A winch line on a survey rover runs over a pulley block that hangs from the tower. What I need is the piece between the tower and the block's eye bolt.

Datum is the underside of a horizontal slotted profile, 30 mm wide, which takes M6 slot nuts anywhere along its length. The eye is 9 mm thick and 18 mm across. It hangs on an 8 mm shoulder screw whose axis runs parallel to the profile, 35 mm below the datum, and must swing freely about it as the line leans. We stock those screws with shoulders of 25, 30 and 40 mm; the nut tightens against the shoulder.

If the sonde snags, the winch slips at 930 N. Line runs down both sides of the block, so the pull here is 1.9 kN. It lives outdoors in the wet, and we make ten a year.

The pull goes from one pin into two screws, so the shape is a T with a slot up its stem. That outline can be laser-cut whole from 20 mm 6061 plate. Only the pin and screw holes are then drilled across it.

The slot is 10 mm wide for the 9 mm eye and ends 6 mm above it, so the eye swings freely. A cheek of 9.75 mm each side makes the stem 29.5 mm wide, for the 30 mm shoulder screw, whose nut should seat on the shoulder and not pinch the fork. A stem of the full 30 mm would leave no play for that: cut by laser from 20 mm plate it can come out a few tenths too wide, and the nut then squeezes the cheeks. The 0.5 mm of end play takes that up.

The top flange is 72 mm long and 9 mm thick, with M6 screws 26 mm either side of the middle. Each carries 930 N at 11.25 mm from the stem, which bends the flange with 39 MPa. A 4 mm radius eases that corner. At the pin hole the cheeks see only about 8 MPa.

The part in OpenSCAD (millimetres):

```openscad
// Block fork.

$fn = 96;

CLEVIS_DROP = 35;
PIN_HOLE = 8.2;
FORK_T = 20;
FORK_W = 29.5;  // the stem has 0.5 of end play on the screw's 30 mm shoulder
FORK_SLOT = 10;
FORK_FLANGE = 9;
FORK_SCREW_Y = 26;
BOTH = [1, -1];
eps = 0.01;

end = FORK_SCREW_Y + 10;
side = FORK_W / 2;
low = -CLEVIS_DROP - 14;

// Corners are [y, z, radius].
half = [
    [end, 0, 0],
    [end, -FORK_FLANGE, 2],
    [side, -FORK_FLANGE, 4],
    [side, low, 3],
    [FORK_SLOT / 2, low, 1],
    [FORK_SLOT / 2, 15 - CLEVIS_DROP, 3]
];

function unit(v) = v / norm(v);
function spot(c) = [c[0], c[1]];

// The points of a corner at p, rounded by r, between directions a and b.
function turn(p, a, b, r) =
    r == 0 ? [p] :
    let (
        angle = acos(a * b),
        centre = p + unit(a + b) * r / sin(angle / 2),
        start = p + a * r / tan(angle / 2) - centre,
        from = atan2(start[1], start[0]),
        sweep = (180 - angle) * sign(cross(-a, b)),
        steps = ceil($fn / 4)
    )
    [for (i = [0 : steps]) centre + r * [cos(from + sweep * i / steps), sin(from + sweep * i / steps)]];

// A face through corners [u, v, radius].
module outline(corners) {
    n = len(corners);
    polygon([
        for (k = [0 : n - 1])
            let (
                p = spot(corners[k]),
                a = unit(spot(corners[(k + n - 1) % n]) - p),
                b = unit(spot(corners[(k + 1) % n]) - p)
            )
            each turn(p, a, b, corners[k][2])
    ]);
}

module fork() {
    difference() {
        rotate([90, 0, 90])
            linear_extrude(FORK_T, center = true)
                outline(concat(half, [for (i = [len(half) - 1 : -1 : 0]) [-half[i][0], half[i][1], half[i][2]]]));

        for (s = BOTH)
            translate([0, s * FORK_SCREW_Y, -FORK_FLANGE - eps])
                cylinder(d = 6.6, h = FORK_FLANGE + 2 * eps);

        translate([0, 0, -CLEVIS_DROP])
            rotate([90, 0, 0])
                cylinder(d = PIN_HOLE, h = FORK_W + 2 * eps, center = true);
    }
}

fork();
```
